Five bent steel wires protect the clear dome of a pipe crawler's camera, and they need a common foot. Design that foot. It sits in a recess at the front of the dome's collar, 51.4 mm in diameter and 3 mm deep, and is bonded there. The dome passes through the middle at 45 mm and must not be touched.

The wires are 2 mm thick, evenly spaced, parallel to the axis where they start, with their centres on a 47.8 mm circle. They are welded from the recess side before bonding. Knocks against pipe joints come in through the wires from any direction. It sits in sewage and in view of the camera. One for each crawler, 200 a year.

There are only 3.2 mm between the dome and the recess's wall, and the wires take 2 mm of it. A turned ring with five drilled holes uses that space well. It is 304, the usual partner for welding to stainless wire, and is blackened so that it doesn't throw light into the picture.

The outside is 51.34 mm, which leaves 0.06 mm on the diameter for the adhesive. The bore is 46.8 mm and stays 0.9 mm off the dome.

On their circle the 2.05 mm holes break into the bore. The opening is about 1.8 mm wide, narrower than the wire, so the wire's foot can't be knocked inward out of its hole. In front of the ring a knock can still bend the wire, which stands only 0.4 mm off the dome. Outside the holes 0.7 mm of wall remains, backed by the collar.

The ring is 4 mm long. That is 1 mm more than the recess is deep, and gives each wire two diameters of support. Chamfers of 0.4 mm ease it into the recess.

The model, in build123d:

```python
"""Cage ring."""

from build123d import *

CAGE_RING_D = 51.4
CAGE_RING_BORE = 46.8
CAGE_RING_L = 4
CAGE_PLAY = 0.06
WIRE_HOLE = 2.05
WIRE_R = 23.9
WIRES = 5


def outline(*corners, plane=Plane.XY):
    """A closed sketch through corners (u, v) or (u, v, size): a chamfer if size is positive, a fillet if negative."""
    with BuildSketch(plane) as sketch:
        with BuildLine():
            Polyline(*[c[:2] for c in corners], close=True)
        make_face()
        for u, v, size in (c for c in corners if len(c) > 2):
            corner = sketch.vertices().sort_by_distance((u, v, 0))[0]
            chamfer(corner, size) if size > 0 else fillet(corner, -size)
    return sketch.sketch


def lathe_section(*corners):
    """The half section of a turned piece, from corners (diameter, z) or (diameter, z, size)."""
    return outline(*[(c[0] / 2, *c[1:]) for c in corners], plane=Plane.XZ)


def ring_section(bore, outside, length, edge=0.3):
    return lathe_section((bore, 0, edge), (outside, 0, edge), (outside, length, edge), (bore, length, edge))


with BuildPart() as ring:
    revolve(ring_section(CAGE_RING_BORE, CAGE_RING_D - CAGE_PLAY, CAGE_RING_L, 0.4), Axis.Z)
    with PolarLocations(WIRE_R, WIRES):
        Hole(WIRE_HOLE / 2)

result = ring.part
```
